The plastic cover of a carrier needs support at its two front corners, where nothing else stands between it and the base plate.

- Below: steel base plate, 7.9 mm thick, top face 27.9 mm above the floor, with a 5.5 mm hole countersunk from underneath.
- Above: the cover's wall, 3 mm thick, underside 222 mm above the floor, with a 6.6 mm hole on the same upright axis.
- The cover must come off from above while the support stays in place.
- Room: a radius of 14 mm round the axis; beyond that a castor wheel turns. Inside the cover there is less: 11.5 mm beside the two shelves of its scanner slot, and 6.4 mm at the height of 222 mm, where its wall slopes down on the outer side of the hole.
- Load: a hand leaning on the cover, 300 N down or 100 N sideways at the top.
- 600 a year. Indoors, dry.

The part is a spacer of 222 - 27.9 = 194.1 mm that is screwed at both ends. Round 6061 bar of 12.7 needs only sawing, facing and tapping, and does not rust uncoated.

Each end has an M5 thread 12 deep. The lower screw holds the pillar to the base plate for good, so the cover's screw can be taken out alone.

The sideways push sets the diameter: 100 N x 194 mm = 19.4 N m, or about 97 N/mm² in a 12.7 bar, well under the alloy's yield. Half the diameter, 6.35, stays far inside the free radius of 14 beside the castor, but only just inside the 6.4 at the top; a thicker bar would have to be turned down there. The ends are chamfered by 0.5 so that they sit flat on plate and cover; at the top this also leaves about 0.5 sideways to the cover's slope.

The part in CadQuery (millimetres):

```python
"""Corner pillar. It stands on z = 0, the base plate's top face, which lies FLOOR above the ground."""

import cadquery as cq

T8 = 7.94
PITCH = {3: 0.5, 4: 0.7, 5: 0.8, 6: 1, 8: 1.25, 10: 1.5, 12: 1.75, 16: 2}
CORE = {3: 2.5, 4: 3.3, 5: 4.2, 6: 5, 8: 6.8, 10: 8.5, 12: 10.2, 16: 14}
LEAD = 0.5
CLEARANCE = 20
WALL = 3
DIMPLE_Z = 225
FLOOR = CLEARANCE + T8
PILLAR_D = 12.7


def tapped(d, depth):
    """A blind tapped hole below z = 0, drilled three pitches deeper."""
    core, deep = CORE[d] / 2, depth + 3 * PITCH[d]
    return (
        cq.Workplane("XZ")
        .polyline([(0, 0), (d / 2, 0), (d / 2, -depth), (core, -depth), (core, -deep), (0, -deep - 0.6 * core)])
        .close()
        .revolve(360, (0, 0, 0), (0, 1, 0))
    )


length = DIMPLE_Z - WALL - FLOOR
hole = tapped(5, 12)

result = (
    cq.Workplane("XY")
    .circle(PILLAR_D / 2)
    .extrude(length)
    .edges("%CIRCLE")
    .chamfer(LEAD)
    .cut(hole.translate((0, 0, length)))
    .cut(hole.rotate((0, 0, 0), (1, 0, 0), 180))
)
```
